The lower half of a drone's slide-in battery case, with whatever holds the battery in. Datum: ground level midway between the rotors; nose toward −y.

It slides forward on a deck at z 24.4, between rails 21 mm apart, which flare from y 5.5 and end at y 16.5, 28.4 mm apart, to a stop at y −31.1. It enters through the tail wall, whose outer face is at y 34.5; the opening is 28.4 mm wide up to z 29.5, and the wall beside it about 1 mm thick. Nothing is in the way behind the tail. A lid is welded on at z 29.3.

Inside go a cell of 18 x 49 x 8 mm and, ahead of it, a board of 18 x 13.4 x 0.8 mm with its top at z 28. The board's contact block, 7.6 mm wide at x −4.6, and USB micro-B socket at x 4.3 face forward. A child must free the battery with 5 N or less from finger and thumb. 200,000 a year.

The opening is wider than the case, so there is room for a latch on each side, moulded on in ABS. Each is an arm 1.8 mm thick and 4.8 high, free from y 22 to 43.5. Its barb overlaps the inside of the tail wall by 0.6 mm. Bending it that far takes about 3.5 N at the ribs, 3 to 6 mm outside the tail. Small stubs on the case stop the arms after 1.25 mm, so a strong pinch doesn't overbend them.

The tray is 20.6 mm wide and 67 long, 0.2 mm clear of each rail, with walls of 0.95 mm. Its front corners and lower front edge are chamfered to find the way in.

Four posts carry the board, and a low wall separates it from the cell. The openings for contacts and USB run up to the rim, so the mould needs no slide. A raised lap, 0.5 mm high, locates the lid for welding.

The part in CadQuery (millimetres):

```python
"""Battery tray. Two latches spring out behind the tail wall; pinching their ribbed ends frees the battery, and their lips draw it out"""

import math
import cadquery as cq

WALL, DRAFT = 0.9, 1.0  # of the mouldings, where no other is named; the draft in degrees
CASE_WALL = 0.95
CORNER_R = 0.45
PLAY = 0.2
DRUM_TOP = 20.3
REAR = dict(base=3)
TAIL_Y = 34.5
DECK_LOW = REAR["base"] + DRUM_TOP + PLAY
DECK = DECK_LOW + WALL
CASE_X, CASE_FRONT, CASE_BACK = 10.3, -31, 36
CASE_LOW = DECK + 0.1
CASE_SEAM = DECK + 4.9
CASE_LAP = 0.5
CASE_NOSE = 1.2
LATCH_ROOT, LATCH_END, LATCH_X, LATCH_T, LATCH_BARB, LATCH_TRAVEL = 22, TAIL_Y + 9, 12.2, 1.8, 0.8, 1.25
BOARD_T = 0.8
PACK_SIZE, PACK_AT = (18, 13.4), (0, -23.1, CASE_LOW + 2.7)
CONTACT_X = -4.6
CONTACT_W = 8
CONTACT_H = 4
USB_X, USB_W, USB_H = 4.3, 8.2, 3.2  # opening for a USB micro-B socket
SIDES = (1, -1)


def slope(degrees):
    return math.tan(math.radians(degrees))


def both(*spots):
    """Each spot on the left and on the right."""
    return [(side * x, y) for x, y in spots for side in SIDES]


def grown(outline, by):
    """A counterclockwise polygon with its sides moved outward."""
    points = []
    for a, b, c in zip([outline[-1], *outline], outline, [*outline[1:], outline[0]]):
        m, n = (cq.Vector(q[1] - p[1], p[0] - q[0]).normalized() for p, q in ((a, b), (b, c)))
        moved = cq.Vector(*b) + (m + n) * (by / (1 + m.dot(n)))
        points.append((moved.x, moved.y))
    return points


def prism(outline, root, tip, draft=DRAFT):
    """A drafted prism along z: it has the outline at its tip and grows toward its root."""
    if sum(a[0] * b[1] - b[0] * a[1] for a, b in zip(outline, [*outline[1:], outline[0]])) < 0:
        outline = outline[::-1]
    more = abs(root - tip) * slope(draft)
    return (
        cq.Workplane("XY", origin=(0, 0, root))
        .polyline(grown(outline, more)).close()
        .workplane(offset=tip - root)
        .polyline(outline).close()
        .loft(ruled=True)
    )


def pad(at, size, root, tip, draft=DRAFT):
    """A drafted block about a spot, with that size at its tip."""
    return prism([(at[0] + i * size[0] / 2, at[1] + j * size[1] / 2) for i, j in ((-1, -1), (1, -1), (1, 1), (-1, 1))], root, tip, draft)


def case_plan(inset):
    """The battery case at its seam, with its leading corners cut."""
    half = [(CASE_X - CASE_NOSE, CASE_FRONT), (CASE_X, CASE_FRONT + CASE_NOSE), (CASE_X, CASE_BACK)]
    return grown(half + [(-x, y) for x, y in half[::-1]], -inset)


def plug_openings():
    """In the battery's front wall, for its contact block and charging socket."""
    return [pad((x, CASE_FRONT + 0.5), (w, 2), PACK_TOP - 0.1, PACK_TOP + h + 0.1, 0) for x, w, h in ((CONTACT_X, CONTACT_W - 0.2, CONTACT_H), (USB_X, USB_W, USB_H))]


def case_step(root, tip):
    """All that lies inside the half lap of the battery case."""
    return prism(case_plan(CASE_WALL / 2), root, tip, 0)


def tray_body(wall=0.0):
    return prism(case_plan(wall + (CASE_SEAM - CASE_LOW - wall) * slope(DRAFT)), CASE_SEAM + 2 * bool(wall), CASE_LOW + wall)


def tray_room():
    return tray_body(CASE_WALL).edges("not >Z").fillet(CORNER_R)


PACK_TOP = PACK_AT[2] + BOARD_T
PACK_POSTS = [(x * (PACK_SIZE[0] / 2 - 0.3), PACK_AT[1] + y) for x in SIDES for y in (5.4, -1)]

catch, outer = TAIL_Y - WALL - 0.5, LATCH_X + LATCH_T
ribs = [(outer + out, TAIL_Y + back + y) for back in (3, 5.2) for out, y in ((0.5, 0), (0.9, 0.4), (0.9, 0.9), (0.5, 1.1))]
grip = [(outer, TAIL_Y + 0.6), (outer + 0.5, TAIL_Y + 1.4), *ribs, (outer + 0.5, LATCH_END - 1.6), (outer + 1.7, LATCH_END - 1), (outer + 1.7, LATCH_END)]
latch = [(CASE_X - 0.6, LATCH_ROOT - 4), (outer, LATCH_ROOT - 1), (outer, catch - 4), (outer + LATCH_BARB, catch - 0.8), (outer + LATCH_BARB, catch), (outer, catch),
         *grip, (LATCH_X, LATCH_END), (LATCH_X, LATCH_ROOT), (CASE_X - 0.6, LATCH_ROOT)]

tray = tray_body().union(case_step(CASE_SEAM - 0.5, CASE_SEAM + CASE_LAP))
for side in SIDES:
    tray = tray.union(prism([(side * x, y) for x, y in latch], CASE_SEAM, CASE_LOW, 0.6))
for at in both((LATCH_X - LATCH_TRAVEL - 0.7, CASE_BACK - 1.2)):  # the pinched latches land here
    tray = tray.union(pad(at, (1.4, 1.4), CASE_SEAM, CASE_LOW, 0.6))
tray = tray.cut(tray_room())
tray = tray.cut(pad((0, CASE_FRONT - 1), (3 * CASE_X, 2), CASE_LOW - 0.1, CASE_LOW + 0.6, 50))  # lead-in under the nose

floor = CASE_LOW + CASE_WALL / 2
tray = tray.union(pad((0, PACK_AT[1] + PACK_SIZE[1] / 2 + 0.65), (2 * CASE_X - CASE_WALL - 0.2, 0.9), floor, PACK_TOP))
for at in PACK_POSTS:
    tray = tray.union(pad(at, (2, 1), floor, PACK_AT[2]))
for opening in plug_openings():
    tray = tray.cut(opening)

result = tray
```
